Panels lie in a stack between guides, and one of these under each end carries them. An air cylinder's finger draws it back 12 mm to let the lowest panel drop. There are four in a cell, 480 a year.

Datum: the guide face at mid-width, level with the finger's top; forward means under the panels. With the finger out, its tip is 6 mm forward. It is 10 mm wide, with M3 threads 1 mm forward and 8 mm back. The guides' undersides are 4 mm up. The cylinder's body begins 33 mm back. The window that you pass through is 84 mm wide. A panel's end may lie up to 3 mm from the guide face.

Each end carries 58 N. Printed panels slide off it, so nothing may stand proud.

There are 4 mm between finger and guides, so I use 3 mm sheet and keep 1 mm of clearance. It is also thick enough to sink M3 countersunk heads flush, and they need about 1.7 mm.

The blade reaches 10 mm past the guide face. A panel lying 3 mm away still rests on 7 mm. Drawn back 12 mm, the edge is 2 mm behind the face and the panel falls clear. The rear edge is then 28 mm back, 5 mm short of the cylinder.

It is 80 mm wide, 2 mm clear of the window on each side. Each wing overhangs the finger by 35 mm and carries 25 N: 25 × 17.5 / 39 mm³ = 11 MPa.

Laser-cut stainless 304 needs no coating that panels could wear off. The corners have a 4 mm radius.

The model, in build123d:

```python
"""Separator blade, with the finger out: y is forward, z is up, and the brief's datum lies at (0, 8, 218)."""

from types import SimpleNamespace as Sizes
from build123d import *

SEPARATOR = Sizes(width=28, length=50, zs=(190, 257), stand=25, screws=(198, 249.5), bore=16, piston=8, guide=16, stroke=12, finger=10, blade_reach=14, pad_reach=6, blade_z=213, pad_z=233, newtons=120)
BLADE = Sizes(width=80, ys=(-8, 18), t=3, screws=(0, 9))
CLEARANCE = {2: 2.4, 3: 3.4, 4: 4.5, 5: 5.5, 6: 6.6, 8: 9, 10: 11}
UP = (0, 0, 1)
UNDER = (Align.CENTER, Align.CENTER, Align.MAX)


def facing(way, points):
    return [Plane(p, z_dir=way).location for p in points]


def shifted(spots, by):
    return [s * Pos(0, 0, by) for s in spots]


def holes(spots, d, depth):
    with Locations(*spots):
        Cylinder(d / 2, depth, align=UNDER, mode=Mode.SUBTRACT)


def clearance_holes(spots, screw, depth):
    holes(spots, CLEARANCE[screw], depth)


def countersunk_holes(spots, screw, depth):
    """For ISO 10642 heads, 2.24 d across."""
    top, low = 1.12 * screw + 1, CLEARANCE[screw] / 2
    with Locations(*shifted(spots, 1)):
        Cone(low, top, top - low, align=UNDER, mode=Mode.SUBTRACT)
    clearance_holes(spots, screw, depth)


def profile(*corners, plane=Plane.XZ):
    """A closed outline. A corner's third number is its chamfer or, if negative, its radius."""
    with BuildSketch(plane) as sketch:
        with BuildLine():
            Polyline(*[c[:2] for c in corners], close=True)
        make_face()
        for u, v, size in (c for c in corners if len(c) == 3):
            corner = sketch.vertices().sort_by_distance((u, v, 0))[0]
            if size > 0:
                chamfer(corner, size)
            else:
                fillet(corner, -size)
    return sketch.sketch


def slab(us, vs, t, radius, plane=Plane.XY, mode=Mode.ADD):
    """A rectangle with round corners, t thick along the plane's normal."""
    corners = [(us[0], vs[0]), (us[1], vs[0]), (us[1], vs[1]), (us[0], vs[1])]
    extrude(profile(*[(*c, -radius) for c in corners], plane=plane), amount=t, dir=plane.z_dir, mode=mode)


BLADE_Z = SEPARATOR.blade_z + SEPARATOR.finger / 2
BLADE_SPOTS = facing(UP, [(0, y, BLADE_Z) for y in BLADE.screws])

with BuildPart() as blade:
    slab((-BLADE.width / 2, BLADE.width / 2), BLADE.ys, BLADE.t, 4, Plane.XY.offset(BLADE_Z))
    countersunk_holes(shifted(BLADE_SPOTS, BLADE.t), 3, BLADE.t)

result = blade.part
```
